A robot's lower arm needs a projection at each of two joints that runs into a crash buffer if the joint overruns. Heights are measured from the milled iron face in which it stands.

- Seat: a 50 H7 hole, 55 mm deep, with a 24 mm hole behind it for driving the part out
- Buffer: 60 mm in diameter, lying across the part, its axis 46 to 48 mm above the face at both joints
- At least nine tenths of the buffer's width must meet the part
- Load: a steady 100 kN, sideways, while the buffer crushes
- The part must stay usable after a crash and must not work loose in daily motion
- Indoor clean cell
- 600 a year

The load is mainly bending at the mouth of the hole: 100 kN × 48 mm = 4.8 kN m. On a 50 mm round that gives 32M/πd³ = 391 MPa. Plain structural steel would yield, so I use heat-treated 42CrMo4 bar, which has about 650 MPa at this size.

A plain cylinder is enough. It is 129 mm long: 55 mm in the hole and 74 mm outside. The buffer's upper edge lies at most 78 mm above the face, so only about 4 mm of its width stands clear. The diameter is 50.08 mm, a press fit with 0.08 mm of interference, which needs no screw or thread in the most stressed section. Chamfers of 0.5 mm at both ends start it in the hole. It is turned in one simple operation and painted only on the 74 mm outside; the 55 mm in the hole stays bare, as paint there would spoil the press fit.

CAD program (CadQuery, mm):

```python
"""Stop dog."""

import cadquery as cq

LEAD = 0.5
PRESS = 0.04

DOG_D = 50
DOG_SUNK = 55

result = (
    cq.Workplane("XY", origin=(0, 0, -DOG_SUNK))
    .circle((DOG_D + 2 * PRESS) / 2)
    .extrude(DOG_SUNK + 74)
    .faces("|Z")
    .edges()
    .chamfer(LEAD)
)
```
